- Takes the oil that a 3 mm shock rod pushes aside over its 25 mm stroke: π/4 x 3² x 25 = 177 mm³. Trapped air gives way to it.
- It hangs from the shock's cap. Datum: the cap's lower face, upward positive.
- Cap: a 6.6 mm bore up to 2.5 mm, with a lead-in over its first 1 mm, then an M6 x 0.75 thread to 8.3 mm. Oil arrives above the thread.
- An O-ring 5 x 1 must seal in the 6.6 mm bore, beyond the lead-in.
- The shock's spring collar passes 8 mm from the reservoir's axis.
- Pressure about 3 bar; splashed with mud; in plain view.
- Needed: 24,000 a year.

How wide can the bore be? The O-ring sits in the neck below the thread, which is turned down to 5 mm. A 3.5 mm bore leaves 0.76 mm of wall there, so I stop at that and gain volume by length. Drilled to 20 mm below the cap it holds 263 mm³. If that is air at first, 177 mm³ of oil brings it to about 263 / 86 = 3 bar absolute.

In its 6.6 mm bore the ring is squeezed by a fifth. A land of 6.5 mm fills the first millimetre below it and keeps it past the lead-in.

The can is 9 mm across and 23 mm long, well clear of the spring collar. Eight grooves, 1.2 mm wide, ring the outside and still leave 1.95 mm of wall. It is turned from 6061 bar, because thread, neck and seat must run true, and anodised black.

The part in CadQuery (millimetres):

```python
"""Reservoir."""

import cadquery as cq

PLAY = 0.1
FINE_PITCH = 0.75
RESERVOIR_D = 9
RESERVOIR_L = 23

RELIEF = 1.5  # at the end of a thread

STUD_SEAL_BORE = 6.6
SEAL_LEAD = 1
STUD_THREAD_AT = SEAL_LEAD + RELIEF
RESERVOIR_TOP, RESERVOIR_THREAD = 7.3, 6
RESERVOIR_BORE, RESERVOIR_FLOOR = 3.5, 3 - RESERVOIR_L
RESERVOIR_GROOVES, RESERVOIR_GROOVE, RESERVOIR_CORE = [-2 - 2.5 * k for k in range(8)], 1.2, 7.4

# stepped body, with both ends chamfered
can = (
    cq.Workplane("XY")
    .circle(RESERVOIR_D / 2)
    .extrude(-RESERVOIR_L)
    .faces("<Z")
    .chamfer(0.3)
    .faces(">Z")
    .workplane()
    .circle((STUD_SEAL_BORE - PLAY) / 2)
    .extrude(SEAL_LEAD)
    .faces(">Z")
    .workplane()
    .circle(RESERVOIR_THREAD / 2)
    .extrude(RESERVOIR_TOP - SEAL_LEAD)
    .faces(">Z")
    .chamfer(0.3)
)

# thread relief
can = can.cut(
    cq.Workplane("XY", origin=(0, 0, SEAL_LEAD))
    .circle(RESERVOIR_THREAD / 2 + 0.01)
    .circle(RESERVOIR_THREAD / 2 - 0.65 * FINE_PITCH)
    .extrude(STUD_THREAD_AT - SEAL_LEAD)
)

# grooves around the body
for z in RESERVOIR_GROOVES:
    can = can.cut(
        cq.Workplane("XY", origin=(0, 0, z))
        .circle((RESERVOIR_D + 1) / 2)
        .circle(RESERVOIR_CORE / 2)
        .extrude(-RESERVOIR_GROOVE)
    )

# blind bore from the top
can = can.cut(
    cq.Workplane("XY", origin=(0, 0, RESERVOIR_FLOOR))
    .circle(RESERVOIR_BORE / 2)
    .extrude(RESERVOIR_TOP - RESERVOIR_FLOOR)
)

result = can
```
